A robot's upright column is bolted to this part, which turns with a spindle just above the base's cover. Measured from the turning axis, the spindle offers a 30 mm spigot, 5 mm high, and four M6 threads on a 40 mm square. The column's profile has M5 threads in its lower end at x = -43 and -85, y = ±63, and the column's housing reaches out to 121 mm. Cables come up through the middle and lie on the top face, where they need an M3 tie point at (-8, 38) and an M4 earth screw at (30, 0). The cover is 3.5 mm below, its edge trim and screw heads as near as 1.2 mm. The joint carries 81 N m of tipping, hands touch the rim, and spills are wiped off with ethanol. One goes into each of 150 machines a year.

A round plate joins the two screw patterns directly. I laser-cut it from 12.7 mm 6061-T6 and then bore the 30 mm register, since a laser-cut edge is too rough to centre a column.

The thickness lets the M6 heads sink 6.5 mm, below the cables, and still leaves 6.2 mm under them. The tipping load gives less than 30 MPa even if only the strip between the column's screws works. Those M5 screws come from below and are countersunk, because the cover passes 3.5 mm underneath.

The diameter is 250 mm, so the column's corners stay inside the rim as it turns, and the disc sheds spills past the opening in the cover. Both rims have a 0.4 mm chamfer for the hands. The bore's upper edge is rounded to 1 mm, because the cables bend over it and would chafe on a sharp edge as the column turns. The disc is powder-coated, with the fits, the threads and a 12 mm circle round the earth screw masked, since the earth wire's lug needs bare metal.

The model, in build123d:

```python
"""Turntable."""

from build123d import *

X, Y, Z = Vector(1, 0, 0), Vector(0, 1, 0), Vector(0, 0, 1)
SIDES = (-1, 1)


def grid(w, h, x=0, y=0):
    return [(x + i * w / 2, y + j * h / 2) for i in SIDES for j in SIDES]


def on(way, level, points):
    """Places that face along an axis, at a level on it; points give the other two coordinates."""
    k = [abs(v) for v in way].index(1)
    return [Plane((*p[:k], level, *p[k:]), x_dir=Y if k == 0 else X, z_dir=way).location for p in points]


def at(*levels):
    """Each place of one list, within each place of the list before it."""
    places = [Pos()]
    for level in levels:
        places = [a * b for a in places for b in (level if isinstance(level, list) else [level])]
    return places


SHEET = 1.52
CLEAR = {2: 2.4, 2.5: 2.9, 3: 3.4, 4: 4.5, 5: 5.5, 6: 6.6, 8: 9}
CAP_HEAD = {2: 3.8, 2.5: 4.5, 3: 5.5, 4: 7, 5: 8.5, 6: 10, 8: 13}
EDGE_BREAK = 0.4
TIE_TAP = 7
TABLE_T = 12.7
TABLE_D = 250
SPIGOT_D = 30
BACK = -94.5
CARRIAGE_T = 19
BLOCK_H = 16
SPINE_X = -CARRIAGE_T - BLOCK_H
SPINE_PORTS = grid(42, 126, (SPINE_X + BACK + SHEET) / 2)
TABLE_SCREWS, TABLE_EARTH = on(Z, 0, grid(40, 40)), Pos(30, 0)
TABLE_TIES = on(Z, 0, [(-8, 38)])


def drill(places, d, depth=None):
    with Locations(*at(places)):
        Hole(d / 2, depth)


def counterbore(places, m, depth):
    with Locations(*at(places)):
        CounterBoreHole(CLEAR[m] / 2, CAP_HEAD[m] / 2 + 0.5, depth)


def countersink(places, m):
    with Locations(*at(places)):
        CounterSinkHole(CLEAR[m] / 2, 1.12 * m, counter_sink_angle=90)


def turned(start, steps, bore=0, edge=0):
    """A round body along z, from start through steps of (diameter, end), with its end corners chamfered."""
    starts = [start] + [z for _, z in steps]
    corners = [(d / 2, z) for (d, z1), z0 in zip(steps, starts) for z in (z0, z1)]
    with BuildPart() as body:
        with BuildSketch(Plane.XZ) as section:
            Polygon((bore / 2, start), *corners, (bore / 2, starts[-1]), align=None)
            if edge:
                chamfer([section.vertices().sort_by_distance((*p, 0))[0] for p in (corners[0], corners[-1])], edge)
        revolve(axis=Axis.Z)
    return body.part


edge = EDGE_BREAK

with BuildPart() as table:
    add(turned(-TABLE_T, [(TABLE_D, 0)], SPIGOT_D, edge))
    fillet(table.faces().sort_by(Axis.Z)[-1].inner_wires()[0].edges(), 1)  # the cables bend over the bore's upper edge
    counterbore(TABLE_SCREWS, 6, 6.5)
    drill(TABLE_TIES, 3, TIE_TAP)
    drill(TABLE_EARTH, 4)
    countersink(on(-Z, -TABLE_T, SPINE_PORTS), 5)

result = table.part
```
